Dew must not form on the back of a plastic collar that surrounds a cooled block, since electronics lie below. This part covers that wall. Take the wall as 4 °C at the coldest and 95 °C at the hottest, in a room at 22 °C and 50% humidity.

Measure from the middle of the wall's lower edge, looking at it from outside. The wall is 76 mm wide and 21 mm high, up to an overhanging brim. Round legs stand at both ends, 79.5 mm apart. Two screw heads under the brim, 22 mm to either side, begin 6.6 mm out from the wall and must stay free.

A drain spigot, 5 mm across at its root, leaves the wall 10.5 mm to the left and 5.7 mm up. It slants down and outward at 40 degrees. A 6 mm hose is pushed onto it afterwards and starts, on its axis, about 3 mm from the wall.

Nothing loads the part. Quantity: 3,000 a year.

At 22 °C and 50% humidity the dew point is about 11 °C, so a bare wall at 4 °C would sweat. I cover it with closed-cell EPDM foam, which doesn't soak up water and withstands the 95 °C. It is die-cut from self-adhesive sheet, as the part is flat.

The foam is 6 mm thick. With 0.04 W/mK for the foam and 10 W/m²K outside, its skin stays at 22 - 18 x 0.1 / (0.1 + 0.15) = 14.8 °C. At 3 mm it would be 11.7 °C, with hardly any margin. Much more than 6 mm would reach the screw heads.

The pad is 79 x 21 mm. It covers the wall's full height, passes both corners and just clears the legs.

A notch 4 mm wide and 10.5 mm high takes spigot and hose. It is open at the bottom because the slanting spigot crosses the pad's lower edge within the foam's thickness. A closed hole would not go round it.

The notch is narrower than the spigot, so that the foam presses on the spigot's sides and gives way to the hose. A notch 6.5 mm wide, clear of the hose, would leave about 40 mm² of wall bare round the spigot, and at 4 °C that patch would be 7 °C below the dew point and sweat.

At 4 mm, with 1 mm corners, about 19 mm² are left below and above the spigot. I pack them with two wedges of the same foam sheet, cut 5 mm wide and stuck to the wall. The lower one is 2.5 mm high at the wall and runs out 3 mm from it. It goes in before the hose is pushed on, as the hose then shuts its space off. The upper one goes in once the hose is on. It is 1.5 mm high at the wall and 6 mm at the pad's face, and lies flush with that face.

The model, in CadQuery:

```python
"""Rear jacket."""

import math
import cadquery as cq

BLOCK_TOP = 104
BLOCK_H = 32
BLOCK_Z = BLOCK_TOP - BLOCK_H
CARRIER_T = 8
CARRIER_Z = BLOCK_Z - CARRIER_T
BRIM_Z = 85
JACKET_L = 79
JACKET_T = 6
GUTTER_Z = BLOCK_Z - 2.5  # sealant fills the gap round the carrier up to here
DRAIN_X = 10.5
DRAIN_D = 3
HOSE_D = 6
NOTCH_W = 4  # narrower than the spigot, so that the foam presses on it and gives way to the hose
DRAIN_FALL = 40  # the spigot slants down, so that the hose bends without a kink
DRAIN_Z = GUTTER_Z + DRAIN_D / 2 / math.cos(math.radians(DRAIN_FALL))


def jacket(length, *notches):
    """Origin in the middle of the lower edge; each notch in it is x, width and height."""
    body = (
        cq.Workplane("XY")
        .box(length, BRIM_Z - CARRIER_Z, JACKET_T, centered=(True, False, False))
        .edges("|Z")
        .fillet(1)
    )
    for x, width, height in notches:
        notch = (
            cq.Workplane("XY")
            .box(width, 2 * height, JACKET_T, centered=(True, True, False))
            .edges("|Z")
            .fillet(1)
            .translate((x, 0, 0))
        )
        body = body.cut(notch)
    return body


# The pad alone; the two foam wedges that fill the notch below and above the spigot are separate pieces and not drawn
result = jacket(JACKET_L, (-DRAIN_X, NOTCH_W, DRAIN_Z + HOSE_D / 2 - CARRIER_Z))
```
